- It closes the rod end of a grapple's cylinder, guides the rod and keeps oil in and dirt out.
- Datum: its inner end, where the piston stops. The barrel has an 80 mm bore, is 95 mm outside, and runs on for 75 mm from there. Its open end can be machined to suit.
- Rod: 50 mm, hard-chromed.
- Oil enters through an 8 mm hole in the barrel's wall, 19.5 mm from the datum.
- The piston has a boss, 55.9 mm across and 16 mm long, that must trap oil at the end of the stroke and slow the last 16 mm.
- Load: 173 kN when the piston stops at 345 bar.
- It must come out for new seals in a workshop.
- Mud and grit on the rod.
- 600 a year.

New seals mean that the gland must unscrew, so it has an M85 × 2 thread behind the sealed part and four 8 mm holes for a pin spanner. A 95 mm flange meets the barrel's end. Ductile iron machines well and won't seize on the rod. All bores and grooves are turned in one chucking, so they run true to each other.

From the inner end come a 56 mm bore, 24 mm deep, for the piston's boss; a 20 mm wide guide ring; the rod seal; and the wiper. Outside, an O-ring groove with room for a back-up ring seals the barrel ahead of the thread.

Oil from the wall's hole runs round an 11 mm wide groove and through four 6 mm holes to the rod. As the boss enters, the trapped oil leaves only through narrow gaps: 0.1 mm of play round the boss and 0.08 mm round the gland's nose.

The weakest ring lies under that groove: 173 kN over about 1,025 mm² is 170 MPa in compression.

The part in build123d (millimetres):

```python
"""Gland."""

from functools import cache
from math import cos, radians, sin, tan
from build123d import *

LEAD = 1                            # lead-in chamfer
BACKUP_T = 1.4                      # back-up ring beside an O-ring
STROKE = 199
BORE = 80
BARREL_D = 95
EYE_FOOT = 55
CAP_L = 80
CAP_SPIGOT = 8
TUBE_AT = EYE_FOOT + CAP_L
CUSHION_D = 56
CUSHION_L = 16
GLAND_CUSHION = 24
PISTON_BODY = 44
PISTON_AT = TUBE_AT + CAP_SPIGOT + STROKE - CUSHION_L
GLAND_AT = PISTON_AT + CUSHION_L + PISTON_BODY
GLAND_IN = 75
GLAND_FLANGE = 10
GLAND_M = 85
GLAND_BORE = 50.5
GLAND_FIT = BORE - 0.08
GLAND_LEAD = 1.5
GLAND_O = (74.4, 29, 4.8 + BACKUP_T)                     # groove: diameter, start, width
GLAND_DUCT, GLAND_WAY_D = (68, 14, 11), 6                # oil groove likewise, and its four holes to the cushion's bore
ROD_GUIDE, ROD_SEAL, WIPER = (53, 29, 20), (60, 56, 9), (58, 77, 6)          # grooves likewise
WIPER_LIP = 55
GLAND_THREAD_AT, GLAND_RELIEF, SPANNER_CIRCLE, SPANNER_D, SPANNER_DEPTH = 52, (82, 5), 78, 8, 6
STUB_AT = GLAND_AT + GLAND_DUCT[1] + GLAND_DUCT[2] / 2


def polar(length, angle):
    return Vector(length * cos(radians(angle)), length * sin(radians(angle)))


def band(inner, outer, start, end):
    """Half section of a ring about z, for revolving."""
    with BuildSketch(Plane.XZ) as section:
        with Locations((inner / 2, start)):
            Rectangle((outer - inner) / 2, end - start, align=Align.MIN)
    return section.sketch


def rims(part, diameter, *heights):
    """The round edges of that diameter about z."""
    return [e for e in part.edges().filter_by(GeomType.CIRCLE)
            if abs(2 * e.radius - diameter) < 0.005 and any((e.arc_center - Vector(0, 0, z)).length < 0.005 for z in heights)]


def drilling(diameter, depth, point=140):
    """A drilled hole that runs from the origin down z and ends in the drill's point."""
    with BuildPart() as hole:
        with BuildSketch(Plane.XZ):
            Polygon((0, 0), (0, -depth - diameter / 2 / tan(radians(point / 2))), (diameter / 2, -depth), (diameter / 2, 0), align=None)
        revolve()
    return hole.part


def cross_hole(diameter, height, reach):
    """A hole along x, right through the gland."""
    with BuildPart() as hole:
        with Locations((0, 0, height)):
            Cylinder(diameter / 2, 2 * reach, rotation=(0, 90, 0))
    return hole.part


GLAND_L = GLAND_IN + GLAND_FLANGE
SPANNER_HOLES = [polar(SPANNER_CIRCLE / 2, 45 + 90 * k) for k in range(4)]


@cache
def make_gland():
    """Its nose stops the piston."""
    with BuildPart() as piece:
        revolve(band(GLAND_BORE, GLAND_FIT, 0, GLAND_IN))
        revolve(band(GLAND_BORE, GLAND_M, GLAND_THREAD_AT, GLAND_IN - GLAND_RELIEF[1]))
        revolve(band(GLAND_BORE, GLAND_RELIEF[0], GLAND_THREAD_AT, GLAND_IN))
        revolve(band(GLAND_BORE, BARREL_D, GLAND_IN, GLAND_L))
        for diameter, start, width in (GLAND_DUCT, GLAND_O):
            revolve(band(diameter, BORE, start, start + width), mode=Mode.SUBTRACT)
        for diameter, start, width in ((CUSHION_D, 0, GLAND_CUSHION), ROD_GUIDE, ROD_SEAL, WIPER):
            revolve(band(0, diameter, start, start + width), mode=Mode.SUBTRACT)
        revolve(band(0, WIPER_LIP, WIPER[1], GLAND_L), mode=Mode.SUBTRACT)
        chamfer(rims(piece, GLAND_FIT, 0) + rims(piece, BARREL_D, GLAND_L) + rims(piece, CUSHION_D, 0), LEAD)
        chamfer(rims(piece, GLAND_M, GLAND_THREAD_AT), GLAND_LEAD)
        for turn in (0, 90):
            add(cross_hole(GLAND_WAY_D, STUB_AT - GLAND_AT, BORE).rotate(Axis.Z, turn), mode=Mode.SUBTRACT)
        with Locations([hole + Vector(0, 0, GLAND_L) for hole in SPANNER_HOLES]):
            add(drilling(SPANNER_D, SPANNER_DEPTH), mode=Mode.SUBTRACT)
    return piece.part


result = make_gland()
```
